- Fixed outer member of a telescopic boom on a robot's forearm.
- All positions run rearward from its mouth.
- Inside: a 28 mm square tube slides out of the mouth by 300 mm. Plastic guides for it, centred at 20 mm, have to be held on all four sides.
- A drive block from 472 to 515 mm must be fixed against 600 N along the boom. Its 28 mm motor ends at 587 mm, and the motor's plug and cable need another 50 mm and a way out at the side.
- Two clamps, made to suit, hold the boom at 295 and 445 mm.
- The guides press with up to 370 N, up or down.
- In travel the rear end is the lower one, and it is closed by a plug.
- Outdoor use, rain. One per robot, 100 robots a year.

Square tube keeps the slider from turning without a key. A section of 35 × 35 × 2 mm has a 31 mm bore, which leaves 1.5 mm a side round the slider for guides and lets the 28 mm motor in from the rear. Cut to 647 mm, it leaves 60 mm behind the motor for plug and cable.

The 370 N acts 275 mm ahead of the front clamp and bends the tube with 102 N m. With 46,100 mm⁴, its corners being rounded, that is 102,000 × 17.5 / 46,100 = 39 MPa. The tube is aluminium 6061-T6, which yields at 240 MPa.

Four 8 mm reamed holes, one per wall at 20 mm, hold the guides. Bending is close to nothing there. Two 4.5 mm holes in each side, at 493 and 507 mm, take M4 screws into the drive block.

The cable leaves by an 8 mm hole 18 mm from the rear end. A 6 mm hole in the underside, 15 mm from that end, drains the low end and lets air in and out as the slider moves. The tube is sawn, drilled in a jig and powder coated, with its ends and the reamed holes plugged: a coat of 0.06 to 0.1 mm would spoil the fit of the guides.

CAD program (CadQuery, mm):

```python
"""Boom tube. x runs rearward and y up; the mouth is at x = -635, so a place from the mouth is x + 635."""

import cadquery as cq

BOOM_REAR = 12
BOOM_FRONT = -635
BOOM = 35
BOOM_WALL = 2
BOOM_MOTOR_X = -120
BOOM_BLOCK_SCREWS = (8, 22)
PAD_STUD_X = -615
CLEAR = {2.5: 2.9, 3: 3.4, 4: 4.5, 5: 5.5, 6: 6.6, 8: 9}

BOOM_BORE = BOOM - 2 * BOOM_WALL
BOOM_GROMMET_X = BOOM_REAR - 18
BOOM_DRAIN_X = BOOM_REAR - 15

front = cq.Workplane("YZ", origin=(BOOM_FRONT, 0, 0))
top = cq.Workplane("XY", origin=(0, 0, BOOM / 2))
side = cq.Workplane("XZ", origin=(0, -BOOM / 2, 0))

bore = front.rect(BOOM_BORE, BOOM_BORE).extrude(BOOM_REAR - BOOM_FRONT).edges("|X").fillet(3 - BOOM_WALL)

result = (
    front.rect(BOOM, BOOM)
    .extrude(BOOM_REAR - BOOM_FRONT)
    .edges("|X")
    .fillet(3)
    .cut(bore)
    .copyWorkplane(top)
    .pushPoints([(BOOM_MOTOR_X - x, 0) for x in BOOM_BLOCK_SCREWS])
    .hole(CLEAR[4])
    .copyWorkplane(top)
    .pushPoints([(PAD_STUD_X, 0)])
    .hole(8)
    .copyWorkplane(side)
    .pushPoints([(PAD_STUD_X, 0)])
    .hole(8)
    .copyWorkplane(top)
    .pushPoints([(BOOM_GROMMET_X, 0)])
    .hole(8, BOOM / 2)
    .copyWorkplane(side)
    .pushPoints([(BOOM_DRAIN_X, 0)])
    .hole(6, BOOM / 2)  # drains the low end and lets the telescope breathe
)
```
